This is the front and both sides of a robot pedestal's control cabinet. Heights are from the floor, lengths forward from the column's axis.

- It stands on a plate at 175 and is 400 wide, from 140 to 885.
- A console sheet covers it: underside at 1178 as far as 604, then falling at 45° to the front.
- Right side: doorway from 258 to 824 and from 225 to 1140, its upper front corner cut off by 232 both ways. Hinge screws, M5, at 236.5, 15 above and below 412 and 953. A snap-in plug for a 10 hole sits at 842, height 880.
- Front, centred: air grille at 277 (123 square body, M4 on 136 square); rating plate at 463 (3.2 rivets, 264 x 174); isolator at 665 (44 barrel, M4 on 48 square).
- Left side: fan at 338, height 1055, fixed like the grille.

People brush past it. IP54, indoors, 200 a year.

One sheet wraps the front and both sides, so no weld seam runs up the corners that people see and touch. It is 2 mm DC01, laser cut with all its openings and then bent, which needs no tooling of its own at 200 a year.

Each corner is made by two 45° bends, 28 mm back from the sharp corner. The 40 mm facet between them is kinder to a passing hip than a square edge.

The top edge follows the console. The sides reach 1178 mm above the floor, drop at 45° from about 604 mm forward, and meet a front wall that ends at about 897 mm; the facets slope with them.

Grille and fan openings are 124 mm square, half a millimetre clear of their bodies all round. The isolator's hole is 45 mm. The long edges of the doorway, foot, back and level top are broken 0.3 mm by hand, so that the coat holds on them.

CAD program (CadQuery, mm):

```python
"""Cabinet shell."""

from math import cos, radians, sqrt, tan
import cadquery as cq

CLEAR = {2.5: 2.9, 3: 3.4, 4: 4.5, 5: 5.5, 6: 6.6, 8: 9, 12: 13.5}
EDGE_BREAK = 0.3  # on the cut edges of plates, panels and tubes that a hand meets
DECK_Z = 170
PLINTH_T = 5
TOP = 1180
CABINET_X = 140
SLOPE_X = 605
FRONT = 885
HALF = 200
CORNER = 28
SHEET = 2
BEND_R = 2.5
SLOPE = 45
WALL_Z = DECK_Z + PLINTH_T
DOOR_X = (258, 824)
DOOR_Z = (225, 1140)
DOOR_CUT = 232
DOOR_GAP = 3
HINGE_Z = (412, 953)
HINGE_SCREWS = (46, 30)
PLUG_AT = (842, 880)
ISOLATOR_Z = 665
ISOLATOR_SCREWS = 48
ISOLATOR_D = 44
RATING_Z = 463
RATING_RIVETS = (264, 174)
RIVET_HOLE = 3.3
VENT_CUT = 124
VENT_SCREWS = 136
VENT_Z = 277
FAN_AT = (338, 1055)


def near_wall(x, z):
    return cq.Workplane(cq.Plane(origin=(x, -HALF, z), xDir=(1, 0, 0), normal=(0, -1, 0)))


def far_wall(x, z):
    return cq.Workplane(cq.Plane(origin=(x, HALF, z), xDir=(-1, 0, 0), normal=(0, 1, 0)))


def front_wall(z):
    return cq.Workplane(cq.Plane(origin=(FRONT, 0, z), xDir=(0, 1, 0), normal=(1, 0, 0)))


def slope_z(x):
    """Height of the console's underside."""
    return TOP - (x - SLOPE_X) * tan(radians(SLOPE)) - SHEET / cos(radians(SLOPE))


def folded(points, height, radius):
    """Block on the plinth with its bends rounded, square at the back."""
    return (
        cq.Workplane("XY", origin=(0, 0, WALL_Z))
        .polyline(points).close().extrude(height)
        .edges("|Z and (not <X)").fillet(radius)
    )


def vent_opening(body, wall):
    return (
        body.copyWorkplane(wall).rect(VENT_CUT, VENT_CUT).cutBlind(-2 * SHEET)
        .copyWorkplane(wall).rarray(VENT_SCREWS, VENT_SCREWS, 2, 2).hole(CLEAR[4], 2 * SHEET)
    )


SHELL_FOLD = [(CABINET_X, -HALF), (FRONT - CORNER, -HALF), (FRONT, CORNER - HALF), (FRONT, HALF - CORNER), (FRONT - CORNER, HALF), (CABINET_X, HALF)]

lap = SHEET * tan(radians(22.5))
inner_half, inner_front = HALF - SHEET, FRONT - SHEET
INSIDE_FOLD = [
    (CABINET_X, -inner_half),
    (FRONT - CORNER - lap, -inner_half),
    (inner_front, CORNER - HALF + lap),
    (inner_front, HALF - CORNER - lap),
    (FRONT - CORNER - lap, inner_half),
    (CABINET_X, inner_half),
]

setback = (BEND_R + SHEET) * tan(radians(22.5))
side_end, facet = FRONT - CORNER - setback, CORNER * sqrt(2)
shoulder, knee = slope_z(FRONT - CORNER + setback), SLOPE_X - SHEET * tan(radians(SLOPE / 2))

piece = folded(SHELL_FOLD, shoulder - WALL_Z, BEND_R + SHEET).cut(
    folded(INSIDE_FOLD, shoulder - WALL_Z, BEND_R)
)

for side in (-1, 1):  # the corner facets fall with the console
    fall = (
        cq.Workplane(cq.Plane(origin=(FRONT - CORNER, side * HALF, 0), xDir=(1, -side, 0), normal=(-side, -1, 0)))
        .polyline([(setback, shoulder), (facet - setback, slope_z(FRONT)), (facet + 9, slope_z(FRONT)), (facet + 9, shoulder)])
        .close()
        .extrude(12, both=True)
    )
    piece = piece.cut(fall)

piece = piece.cut(
    cq.Workplane("XY", origin=(FRONT, 0, slope_z(FRONT)))
    .box(4 * SHEET, 2 * (HALF - CORNER - setback), CORNER, centered=(True, True, False))
)

for offset in (HALF - SHEET, -HALF):
    cheek = (
        cq.Workplane("XZ").workplane(offset=offset)
        .polyline([(CABINET_X, shoulder), (side_end, shoulder), (side_end, slope_z(side_end)), (knee, TOP - SHEET), (CABINET_X, TOP - SHEET)])
        .close()
        .extrude(SHEET)
        .edges("|Y").edges(">Z").edges(">X").fillet(BEND_R)
    )
    piece = piece.union(cheek)

(left, right), (low, high) = DOOR_X, DOOR_Z
doorway = (
    cq.Workplane("XZ").workplane(offset=HALF)
    .polyline([(left, low), (right, low), (right, high - DOOR_CUT), (right - DOOR_CUT, high), (left, high)])
    .close()
    .extrude(-SHEET)
    .edges("|Y").fillet(3)
)
piece = piece.cut(doorway)

# Cut edges are dressed by hand before the coat
doorway_edges = piece.edges(
    cq.selectors.BoxSelector((left - 1, -HALF - 1, low - 1), (right + 1, -HALF + SHEET + 1, high + 1), boundingbox=True)
)
piece = (
    piece.faces("<Z or <X or >Z").edges()
    .add(doorway_edges)
    .filter(lambda edge: edge.Length() > 5 * SHEET)
    .chamfer(EDGE_BREAK)
)

for z in HINGE_Z:
    piece = (
        piece.copyWorkplane(near_wall(DOOR_X[0] + DOOR_GAP / 2, z))
        .pushPoints([(-HINGE_SCREWS[0] / 2, -HINGE_SCREWS[1] / 2), (-HINGE_SCREWS[0] / 2, HINGE_SCREWS[1] / 2)])
        .hole(CLEAR[5], 2 * SHEET)
    )
piece = (
    piece.copyWorkplane(near_wall(*PLUG_AT)).pushPoints([(0, 0)]).hole(10, 2 * SHEET)
    .copyWorkplane(front_wall(ISOLATOR_Z)).pushPoints([(0, 0)]).hole(ISOLATOR_D + 1, 2 * SHEET)
    .copyWorkplane(front_wall(ISOLATOR_Z)).rarray(ISOLATOR_SCREWS, ISOLATOR_SCREWS, 2, 2).hole(CLEAR[4], 2 * SHEET)
    .copyWorkplane(front_wall(RATING_Z)).rarray(*RATING_RIVETS, 2, 2).hole(RIVET_HOLE, 2 * SHEET)
)
piece = vent_opening(piece, front_wall(VENT_Z))
piece = vent_opening(piece, far_wall(*FAN_AT))

result = piece
```
